Between a motor and a greased reducer stands an 8 mm cheek plate. Grease must not follow the shaft into the motor, so a lip seal has to be held there.

Datum: the cheek's face on the reducer's side; z toward the motor.

- The cheek has a 58 mm recess, 2 mm deep, and a 38.14 mm bore right through.
- The motor's pilot fills that bore from z = 8 down to 6.4 mm.
- The reducer is open to 50 mm diameter in front of the cheek. A turning hub, 17.5 mm across, ends at z = 0.
- Shaft 8 mm, up to 510 rpm.
- Lip seal 8 × 15 × 3 mm, fitted from the reducer's side.
- No outside load; 60 a year.

The ring fills the bore that the motor's pilot leaves free. Its spigot is 38.18 mm, 0.04 mm over the bore, so it presses in and seals without screws. It ends at z = 6 mm, 0.4 mm short of the motor's pilot.

A 44 mm flange lands on the recess floor and sets the depth. It stands 2 mm proud of the cheek, inside the reducer's 50 mm opening.

The seal sits from z = 2 to 5 mm in a 15 mm seat with a 0.5 mm lead-in. Behind it, a ledge 1 mm thick with a 12 mm hole stops it and clears the shaft by 2 mm. In front, a 21 mm counterbore leaves 1.75 mm round the hub.

It is turned from aluminium. Flange and seal seat come from one chucking, and the spigot is then turned in soft jaws bored to the flange, so the seal runs true to the shaft.

The part in CadQuery (millimetres):

```python
"""Seal ring. Pressed into the drive cheek up to its flange, it holds the seal that keeps the reducer's grease from the motor."""

import cadquery as cq

NEMA23_PILOT = 38.1
LEAD_IN = 0.5
SLIP = 0.02
PILOT_DEPTH = 2
CAM_HUB = 17.5
SEAL, SEAL_FLANGE, SEAL_LEDGE = (8, 15, 3), (44, 4), (12, 1)


def seat(diameter, mouth, floor):
    """A bore from its mouth to its floor, with a lead-in."""
    radius = diameter / 2
    return (
        cq.Workplane("XZ")
        .polyline([(0, mouth), (radius + LEAD_IN, mouth), (radius, mouth + LEAD_IN), (radius, floor), (0, floor)])
        .close()
        .revolve(360, (0, 0), (0, 1))
    )


mouth, floor = PILOT_DEPTH - SEAL_FLANGE[1], PILOT_DEPTH + SEAL[2]
ring = (
    cq.Workplane("XY", origin=(0, 0, mouth))
    .circle(SEAL_FLANGE[0] / 2)
    .extrude(SEAL_FLANGE[1])
    .faces(">Z")
    .workplane()
    .circle((NEMA23_PILOT + 4 * SLIP) / 2)
    .extrude(floor + SEAL_LEDGE[1] - PILOT_DEPTH)
    .faces(">Z")
    .edges()
    .chamfer(LEAD_IN)
    .faces(">Z")
    .workplane()
    .hole(SEAL_LEDGE[0])
    .faces("<Z")
    .workplane()
    .hole(CAM_HUB + 3.5, PILOT_DEPTH - LEAD_IN - mouth)
    .cut(seat(SEAL[1], PILOT_DEPTH - LEAD_IN, floor))
)

result = ring
```
